The rear half of the robot's forearm rolls with the J4 reducer and carries the wrist fork. Datum: the reducer's output face; forward is positive.

- Reducer output: 68 mm across, six M5 threads on a 50 mm circle. Its fixed case reaches back to −23, is 110 mm across, and must be covered. The elbow's rim there is 130 mm across.
- Fork: joins at +181, with a 72 mm bore 5 mm deep and a round face 96 mm across. When the fork is refitted, the roll zero must hold.
- Inside: four 5 mm leads come through the centre, coil once for 100 mm of slack, and end in plugs 11 × 45 mm just behind the fork.
- Roll zero: with the roll at zero, a gauge with two 4 mm pins spans the seam to the elbow. One pin enters the elbow's rim at −29, on the left seen from behind; the other needs a hole in this part at −15, in line with it.

Loads at the fork joint are 120 Nm bending with acceleration, and 98 Nm twist. It hangs far out on the arm, so weight counts. One per arm, 300 arms a year; workshop with weld spatter.

A hollow trumpet suits these ends: 130 mm wide at the elbow, 78 mm in front. It is sand cast in A356 with a core, then turned at both ends, since every seat is round about one axis.

At the rear a skirt of 116 mm bore reaches over the fixed case, with 3 mm of air, and ends 2 mm from the elbow. A reamed 4 mm hole, 5 mm deep in its 7 mm wall, takes the zero gauge's pin. Inside it, a wall 10 mm thick bolts to the reducer with six M5 screws, and a 40 mm hole lets the leads through. The room ahead of it starts 92 mm wide, which is where they coil.

The front tube is about 8 mm thick. Its modulus is 27.5 cm³, so 120 Nm makes less than 5 MPa; the wall is there for sound casting, not strength.

A flange of 96 × 10 mm takes eight M4 screws from behind, whose heads just clear the 78 mm waist. A 72 mm spigot centres the fork. Two 4 mm dowels, 135° apart, fix its angle and allow only one position.

The model, in CadQuery:

```python
"""Neck. X runs forward along the roll axis, and the reducer's output face, the brief's datum, is at x = 259. With the roll at zero, Z is up and +Y is left, seen from behind."""

import math
import cadquery as cq

LEAD = 0.5  # lead-in chamfers
PLAY = 0.04  # off a pilot or a shaft
TIGHT = 0.02  # off the seat of a bearing or a dowel
CLEARANCE = {4: 4.5, 5: 5.5}
SMALL_ZERO_D = 4
DRILL_POINT = 140


def polar(radius, angle):
    return radius * math.cos(math.radians(angle)), radius * math.sin(math.radians(angle))


J4_OUTPUT_D = 68
PILOT_DEPTH = 4
J4_FACE = 236
SEAM_R = 65
J4_ZERO_X = J4_FACE + 8  # a gauge with two pins spans the seam
NECK_FROM, NECK_TO, NECK_FLANGE_D, NECK_FLANGE_T, NECK_SPIGOT = 238, 440, 96, 10, 72
NECK_SEAT = J4_FACE + 23
NECK_HEAD = NECK_SEAT + 10  # the heads of J4's output bolts bear here
NECK_FLARE = [(NECK_FROM + 16, SEAM_R - 0.5), (272, 58), (295, 51), (335, 45), (380, 41), (405, 39.4), (NECK_TO - NECK_FLANGE_T - 4, 39)]  # along, radius
NECK_ROOM = [(NECK_SEAT + 16, 46), (300, 42), (340, 36), (385, 32.5), (NECK_TO + 10, 31)]
NECK_SKIRT, NECK_HOLE, NECK_LAND = 116, 40, 62
NECK_DOWELS = [polar(42, angle) for angle in (90, 225)]  # they carry J4's zero on to the fork, which goes on one way only
NECK_WAIST = 2 * NECK_FLARE[-1][1] + 0.4


def drill(d, depth):
    """A pointed drill with its mouth at the origin, looking down z."""
    point = d / 2 / math.tan(math.radians(DRILL_POINT / 2))
    return (
        cq.Workplane("XZ")
        .polyline([(0, 0), (d / 2, 0), (d / 2, -depth), (0, -depth - point)])
        .close()
        .revolve(360, (0, 0), (0, 1))
        .val()
    )


# outside: the flare, the waist behind the flange, the flange and its spigot
flange_back = NECK_TO - NECK_FLANGE_T
spigot_r, spigot_end = (NECK_SPIGOT - PLAY) / 2, NECK_TO + PILOT_DEPTH
waist_from = NECK_FLARE[-1][0] + (NECK_WAIST / 2 - NECK_FLARE[-1][1]) / 6
outside = (
    cq.Workplane("XY")
    .moveTo(NECK_FROM, 0)
    .lineTo(NECK_FROM, SEAM_R)
    .lineTo(NECK_FROM + 12, SEAM_R)
    .lineTo(*NECK_FLARE[0])
    .spline(NECK_FLARE[1:], includeCurrent=True)
    .lineTo(waist_from, NECK_WAIST / 2)
    .lineTo(flange_back, NECK_WAIST / 2)
    .lineTo(flange_back, NECK_FLANGE_D / 2)
    .lineTo(NECK_TO, NECK_FLANGE_D / 2)
    .lineTo(NECK_TO, spigot_r)
    .lineTo(spigot_end - LEAD, spigot_r)
    .lineTo(spigot_end, spigot_r - LEAD)
    .lineTo(spigot_end, 0)
    .close()
    .revolve(360, (0, 0), (1, 0))
)

# room: the skirt, the seat of the reducer's output, the hole, the bolts' land and the tapering inside
output_r, wall = J4_OUTPUT_D / 2, NECK_SEAT + 13
room = (
    cq.Workplane("XY")
    .moveTo(NECK_FROM, 0)
    .lineTo(NECK_FROM, NECK_SKIRT / 2)
    .lineTo(NECK_SEAT - 3, NECK_SKIRT / 2)
    .lineTo(NECK_SEAT - 3, output_r + LEAD)
    .lineTo(NECK_SEAT - 3 + LEAD, output_r)
    .lineTo(NECK_SEAT, output_r)
    .lineTo(NECK_SEAT, NECK_HOLE / 2)
    .lineTo(NECK_HEAD, NECK_HOLE / 2)
    .lineTo(NECK_HEAD, NECK_LAND / 2)
    .lineTo(wall, NECK_LAND / 2)
    .lineTo(wall, NECK_ROOM[0][1] - 3)
    .lineTo(*NECK_ROOM[0])
    .spline(NECK_ROOM[1:], includeCurrent=True)
    .lineTo(NECK_ROOM[-1][0], 0)
    .close()
    .revolve(360, (0, 0), (1, 0))
)

# clearance holes for J4's output bolts and for the flange's bolts
output_holes = (
    cq.Workplane("YZ", origin=(NECK_SEAT, 0, 0))
    .polarArray(25, 0, 360, 6)
    .circle(CLEARANCE[5] / 2)
    .extrude(11)
)
flange_holes = (
    cq.Workplane("YZ", origin=(flange_back - 1, 0, 0))
    .polarArray(87 / 2, 22.5, 360, 8)
    .circle(CLEARANCE[4] / 2)
    .extrude(NECK_FLANGE_T + 1)
)

# reamed holes for the dowels and for J4's zero
dowel_drill = drill(4 - TIGHT, 10 / 2 + 1.5)
dowel_holes = (
    cq.Workplane("YZ", origin=(NECK_TO, 0, 0))
    .pushPoints(NECK_DOWELS)
    .eachpoint(lambda loc: dowel_drill.moved(loc), True)
)
zero_drill = drill(SMALL_ZERO_D, 5)
zero_hole = (
    cq.Workplane("ZX", origin=(J4_ZERO_X, SEAM_R, 0))
    .pushPoints([(0, 0)])
    .eachpoint(lambda loc: zero_drill.moved(loc), True)
)

result = (
    outside.cut(room)
    .cut(output_holes)
    .cut(flange_holes)
    .cut(zero_hole)
    .cut(dowel_holes)
)
```
